One wheel of a small indoor robot hangs on this shaft. Measured outward from the chassis wall, it runs in two bearings of 3 mm bore and 2 mm width that begin at 0.9 and 9.4 mm, and must not touch the wall. Between them it carries a plastic gear with a D-bore, 2.5 mm across the flat, from 3.0 to 9.3 mm, and beyond them a plastic wheel with the same D from 11.4 to 23.3 mm. Both are pressed on and held by grip alone, and the gear needs a stop at its inner end. The torque reaches 0.21 N m, and a bump puts 20 N on the wheel at 20.3 mm. Quantity: 10,000 a year.

A bump bends the shaft most at the outer bearing's middle, 9.9 mm from the load: 198 N mm. The D-section has 2.0 mm³ there, so the bending stress is 99 MPa. The full torque passes through the same section and adds 61 MPa of shear, which makes at most √(99² + 3 × 61²) = 145 MPa in all. Stainless steel 303 yields at 190 MPa or more, so it takes that without hardening, cuts cleanly and needs no plating that would upset the fits.

The shaft is 23 mm long. It starts 0.3 mm clear of the chassis wall and ends flush with the wheel. I leave the first 2.7 mm round and mill the flat over all the rest. The step where the flat begins lies exactly at the gear's inner end, so the gear is pressed down until it stops, and no separate ring is needed.

Grip depends on diameter, so the bar is sawn, faced and chamfered by 0.3 mm, then ground centreless to h6 while it is still round. The flat comes last and is held to ±0.02 mm. The chamfers lead the shaft into bearings and bores.

The part in CadQuery (millimetres):

```python
"""Wheel shaft. z runs outward from its inner end, which lies 0.3 mm from the chassis wall."""

import cadquery as cq

LEAD_IN = 0.3
SHAFT_D, SHAFT_FLAT, SHAFT_L, SHAFT_ROUND = 3, 2.5, 23, 2.7  # 3 mm D-shaft, whose round end stops the gear

shaft = cq.Workplane("XY").circle(SHAFT_D / 2).extrude(SHAFT_L).edges("%CIRCLE").chamfer(LEAD_IN)
flat = (
    cq.Workplane("XY", origin=(0, SHAFT_FLAT - SHAFT_D / 2, SHAFT_ROUND))
    .box(2 * SHAFT_D, SHAFT_D, SHAFT_L - SHAFT_ROUND, centered=(True, False, False))
)

result = shaft.cut(flat)
```
